Anyone must be able to stop a robotic mower by hitting this button from above, anywhere on its top, with up to 50 N. It swings on a 3.96 mm cross pin between two towers whose inner faces are 38.5 mm either side of the middle. From the pin's middle, the deck lies 16 mm below. Two switch plungers stand 15 mm to each side and 24 mm behind, with their tops 5 mm below the pin; they open after 1 mm and bottom at 4 mm. A 10 mm return spring of 0.8 mm wire stands on the deck 39 mm behind and is 34.5 mm long while the button is up. Two rests, 34 to 36.4 mm out and 4 to 8 mm ahead, have their tops 6 mm below the pin. Stay within 62 mm behind and 45 mm to each side. It sits in sun and rain; 30,000 a year.

I treat the button as a short lever with a stop at each end. Two 4 mm arms reach the pin, and their toes lie under the spring's push on the rests. That fixes the upper position.

Pressed, it turns 8° until two hollow feet land on the deck. At the rear of their tips, 25 mm from the pin, the plungers have then been pushed 25 × tan 8° = 3.5 mm, so the contacts are long open and about 0.5 mm is left before the switches bottom. The contacts open after only 2.3°.

The cap is 84 × 44 mm, big enough for a palm or a shoe, with 2.5 mm walls and a rounded top edge. Cross-shaped ribs reach down to the plungers, and a spigot holds the spring's upper end.

ASA keeps its red colour in the sun. Injection moulding forms cap, arms, feet and ribs in one piece; the only side pulls are two pins for the hinge holes.

The part in FreeCAD (millimetres):

```python
"""Stop button, drawn in its place on the mower: the hinge pin's middle lies at x = 0, y = -35, z = 212, and +y points to the rear."""

import math
import FreeCAD as App
import Part
from FreeCAD import Vector

DRAFT = 1
FILLET = 1.2
SIDES = (1, -1)  # the mower's left, its right
HINGE_Y = -35
HINGE_Z = 212
STOP_DIPS = 8
TOWER_X = 38.5
STOP_LUG_X = 34
LUG_T = 4
PIN_D = 4
STOP_PLAN = [(42, -21, 8), (42, 12, 18), (0, 27, 60)]
STOP_Z, STOP_TOP, STOP_WALL = 206, 233, 2.5
STOP_SPRING_Y, STOP_SPRING_D, STOP_SPRING_WIRE, STOP_FOOT, STOP_FOOT_D = 4, 10, 0.8, (27, 7), 8
STOP_SWITCH = (15, -11)
PLUNGER_UP = 11
PLATFORM_Z = 196


def mirrored(half):
    """A closed run of rows from its half on +x."""
    return [*half, *((-row[0], *row[1:]) for row in half[::-1] if row[0])]


def at_height(edges, z):
    """The edges that lie level at this height."""
    return [edge for edge in edges if abs(edge.CenterOfMass.z - z) < 0.01]


def outline(plan, z=0, grow=0):
    """The wire around a symmetric, convex plan of rounded corners, grown all round."""
    corners, arcs = mirrored(plan), []
    for before, (x, y, r), after in zip(corners[-1:] + corners, corners, corners[1:] + corners[:1]):
        corner = Vector(x, y, z)
        a, b = [Vector(p[0] - x, p[1] - y, 0).normalize() for p in (before, after)]
        half, inward = a.getAngle(b) / 2, (a + b).normalize()
        centre = corner + inward * (r / math.sin(half))
        ends = [(corner + way * (r / math.tan(half)) - centre).normalize() for way in (a, b)]
        arcs.append([centre + way * (r + grow) for way in (ends[0], inward * -1, ends[1])])
    edges = []
    for arc, after in zip(arcs, arcs[1:] + arcs[:1]):
        edges.append(Part.Arc(*arc).toShape())
        edges.append(Part.LineSegment(arc[2], after[0]).toShape())
    return Part.Wire(edges)


def pad(plan, z0, z1, grow=0, draft=DRAFT, edge=0):
    """Feature: a plan drawn from z0 to z1, narrowing by its draft; edge rounds its end at z1."""
    lean = abs(z1 - z0) * math.tan(math.radians(draft))
    body = Part.makeLoft([outline(plan, z0, grow), outline(plan, z1, grow - lean)], True, True)
    return body.makeFillet(edge, at_height(body.Edges, z1)) if edge else body


def boss(x, y, d, z0, z1, draft=DRAFT):
    """Feature: a round boss or pocket from z0 to z1, narrowing by its draft."""
    tip = d / 2 - abs(z1 - z0) * math.tan(math.radians(draft))
    return Part.makeCone(d / 2, tip, abs(z1 - z0), Vector(x, y, z0), Vector(0, 0, z1 - z0))


def rib(a, b, z0, z1, root=2, draft=0.5):
    """Feature: a rib or slot between two points in plan, narrowing from z0 to z1."""
    a, b, lean = Vector(*a, 0), Vector(*b, 0), abs(z1 - z0) * math.tan(math.radians(draft))
    along = (b - a).normalize()
    across = Vector(-along.y, along.x, 0)
    wires = []
    for z, less in ((z0, 0), (z1, lean)):
        start, end = a + along * less + Vector(0, 0, z), b - along * less + Vector(0, 0, z)
        side = across * (root / 2 - less)
        wires.append(Part.makePolygon([start + side, start - side, end - side, end + side, start + side]))
    return Part.makeLoft(wires, True, True)


def lug(x, thickness, *points):
    """Feature: an upright plate from x outward, with an outline in y and z, thinning upward."""
    ys, zs = zip(*points)
    middle = x + math.copysign(thickness / 2, x)
    section = Part.makePolygon([Vector(middle - thickness, y, z) for y, z in points + points[:1]])
    plate = Part.Face(section).extrude(Vector(2 * thickness, 0, 0))
    return plate.common(rib((middle, min(ys) - 2), (middle, max(ys) + 2), min(zs), max(zs) + 1, thickness, 0.7))


STOP_FOOT_Z = PLATFORM_Z + (STOP_FOOT[1] + STOP_FOOT_D / 2 - HINGE_Y) * math.sin(math.radians(STOP_DIPS))

ceiling, toe, root = STOP_TOP - STOP_WALL, HINGE_Y - 6, STOP_PLAN[0][1] + 3

button = pad(STOP_PLAN, STOP_Z, STOP_TOP, 0, 2, 3)
for s in SIDES:  # arms; their toes are the upper stop
    button = button.fuse(lug(s * STOP_LUG_X, LUG_T, (toe, STOP_Z), (root, STOP_Z), (root, HINGE_Z + 5), (HINGE_Y - 2, HINGE_Z + 5), (toe + 0.8, HINGE_Z + 1)))
button = button.removeSplitter()
button = button.cut(pad(STOP_PLAN, STOP_Z, ceiling, -STOP_WALL, 2, FILLET))
button = button.cut(Part.makeCylinder((PIN_D + 0.25) / 2, 2 * TOWER_X, Vector(-TOWER_X, HINGE_Y, HINGE_Z), Vector(1, 0, 0)))

button = button.fuse(boss(0, STOP_SPRING_Y, STOP_SPRING_D - 2 * STOP_SPRING_WIRE - 0.6, ceiling, ceiling - 6, 3)).removeSplitter()
button = button.cut(boss(0, STOP_SPRING_Y, 4.6, ceiling - 6, ceiling, 2))

for x, y in mirrored([STOP_FOOT]):  # feet, which land before the switches bottom
    button = button.fuse(boss(x, y, STOP_FOOT_D, STOP_FOOT_Z, ceiling, -0.5)).removeSplitter()
    button = button.cut(boss(x, y, STOP_FOOT_D - 3, STOP_FOOT_Z, ceiling, 0.5))

for x, y in mirrored([STOP_SWITCH]):  # tappets
    button = button.fuse(rib((x - 4, y), (x + 4, y), ceiling, PLATFORM_Z + PLUNGER_UP, 2))
    button = button.fuse(rib((x, y - 4), (x, y + 4), ceiling, PLATFORM_Z + PLUNGER_UP, 2))

result = button.removeSplitter()
Part.show(result)
```
